This is the outer half of a robotic index finger's first segment, and it carries the middle joint. Count z from the knuckle's pin toward the tip, with the back toward +y. The inner half is glued on at z = 20, where the finger is about 17 mm thick. The joint's pin, 2.9 mm thick and 15 long, crosses at z = 36. On it the next segment turns from 0 to 90 degrees, with a tongue 8 mm wide that reaches 6 mm back from the pin; its shoulders lie 6.3 beyond. Two 0.8 mm cords pass at y = ±4. A cover plate lies on the back at y = 7.3, with a pocket 6.4 wide and 0.8 deep that ends at z = 22.2. A stalled motor presses the joint together with up to 54 N, and 6 N sideways at the fingertip makes 0.26 N m at the pin. Ten a year are needed.

Printed solid in PLA, the half stands on its glued face, so the fork grows upward with its slot open. The cord's pull presses the seam together, and the sideways load bends it with less than 1 MPa.

The slot is 8.6 mm wide, which gives the tongue 0.3 mm on each side, with a flared mouth for assembly. Its floor lies 6.3 mm from the pin at the back, where the tongue's square end stops the finger from bending backward. On the palm side it is 3 mm deeper. The pin's hole is drilled to 3.0 mm, which leaves the pin 0.1 mm of play, so a drop of glue holds it in the fork.

A passage 2.8 by 9 mm takes both cords. The back is flat for the cover, and the end of a raised key, 6 mm wide and 0.6 high, places it. A low band hides the seam.

The prongs are about 3.2 mm thick and bend across the layers under a sideways load. That is the place to test.

The model, in CadQuery:

```python
"""Index first upper."""

import math
import cadquery as cq

GAP = 0.3  # between printed faces that slide
PIN_SEAT = 3

LENGTH = 36  # pin to pin
WIDTHS = (17, 15)  # at each pin
NOSES = (8.5, 6)  # how far tongue and fork reach past each pin
TONGUE = 8  # width of the tongue in the far fork
FULLNESS = 2.3  # of the digits' sections: 2 is an ellipse
HOLLOW_W, HOLLOW_H = 2.8, 9  # way for both tendons through a segment
BAND, BAND_W = 0.25, 2  # raised band round a segment's seam
THROAT = 3  # a fork's slot is so much deeper on the palm side
FIRST_SEAM = 0.55
PAD = 1.2  # depth of the flat that takes a finger cover
KEY_W, KEY_H, KEY_ENDS = 6, 0.6, (-6, 2)  # raised key on that flat, which places the cover; its ends from the seam
PALM_T = 16


def prism(plane, corners, start, end):
    """A polygon on a plane, extruded from start to end along the plane's normal."""
    return cq.Workplane(plane).workplane(offset=start).polyline(corners).close().extrude(end - start)


def block(x, y, z):
    """A box between two values on each axis."""
    return (
        cq.Workplane("XY")
        .box(x[1] - x[0], y[1] - y[0], z[1] - z[0])
        .translate((sum(x) / 2, sum(y) / 2, sum(z) / 2))
    )


def oval_point(angle, z, a, b):
    """A point of a rounded section, at an angle from -y toward +x."""
    u, v = math.sin(math.radians(angle)), -math.cos(math.radians(angle))
    r = (abs(u / a) ** FULLNESS + abs(v / b) ** FULLNESS) ** (-1 / FULLNESS)
    return cq.Vector(r * u, r * v, z)


def oval(z, width, deeper=0.5):
    spots = [oval_point(135 + 15 * k, z, width / 2, (width + deeper) / 2) for k in range(24)]
    edge = cq.Edge.makeSpline(spots, periodic=True, parameters=[float(k) for k in range(25)])
    return cq.Wire.assembleEdges([edge])


def skin(rows):
    return cq.Workplane(obj=cq.Solid.makeLoft([oval(*row) for row in rows]))


near, far = WIDTHS
seam = round(LENGTH * FIRST_SEAM)
back = min(near + 0.5, PALM_T + 1) / 2 - PAD  # height of the flat on the back

# The origin is on the knuckle's pin
segment = skin([
    (-NOSES[0] - 1, near - 0.8, 0),
    (0, near, 0),
    (LENGTH / 2, (near + far) / 2 + 0.6, 1),
    (LENGTH, far),
    (LENGTH + NOSES[1] + 1, far - 0.8),
])
band_width = (near + far) / 2 + 0.5 + 2 * BAND
segment = segment.union(skin([(seam + end * BAND_W / 2, band_width, 1) for end in (-1, 1)]))

# Flat and key for the finger cover
segment = segment.cut(block((-near, near), (back, near), (-near, LENGTH + near)))
segment = segment.union(
    block((-KEY_W / 2, KEY_W / 2), (back - 1, back + KEY_H), (seam + KEY_ENDS[0], seam + KEY_ENDS[1]))
)

# The end past a pin: square at the back, where it stops the straight finger, and cut away on the palm side
reach, side = NOSES[1], far
belly = min(reach, 0.37 * side)
corners = [(side, reach), (0, reach), (-0.8 * belly, 0.45 * reach), (-belly, -reach - GAP),
           (-side, -reach - GAP - 1.5 * (side - belly)), (-side, reach + 3), (side, reach + 3)]
waste = (
    prism("YZ", [(y, LENGTH + s) for y, s in corners], -side, side)
    .edges("|X")
    .filter(lambda e: -0.9 * belly < e.Center().y < 1)
    .fillet(4)
)
segment = segment.cut(waste)

# Fork
floor, half = reach + GAP, TONGUE / 2 + GAP
slot = [(side, side), (side, -floor), (2, -floor), (-6, -floor - THROAT), (-side, -floor - THROAT), (-side, side)]
segment = segment.cut(prism("YZ", [(y, LENGTH + s) for y, s in slot], -half, half))
mouth = [(-half + 1, floor - 1.8), (half - 1, floor - 1.8), (half + 1, floor + 0.2), (-half - 1, floor + 0.2)]
segment = segment.cut(prism("XZ", [(x, LENGTH + s) for x, s in mouth], -side, side))  # lead-in for the tongue
pin = cq.Workplane("YZ", origin=(-side, 0, LENGTH)).circle(PIN_SEAT / 2).extrude(2 * side)
segment = segment.cut(pin)

segment = segment.cut(block((-HOLLOW_W / 2, HOLLOW_W / 2), (-HOLLOW_H / 2, HOLLOW_H / 2), (0, LENGTH)))

# Finger segments are printed in two halves, each standing on the face that is glued
result = segment.cut(block((-2 * near, 2 * near), (-2 * near, 2 * near), (-2 * near, seam)))
```
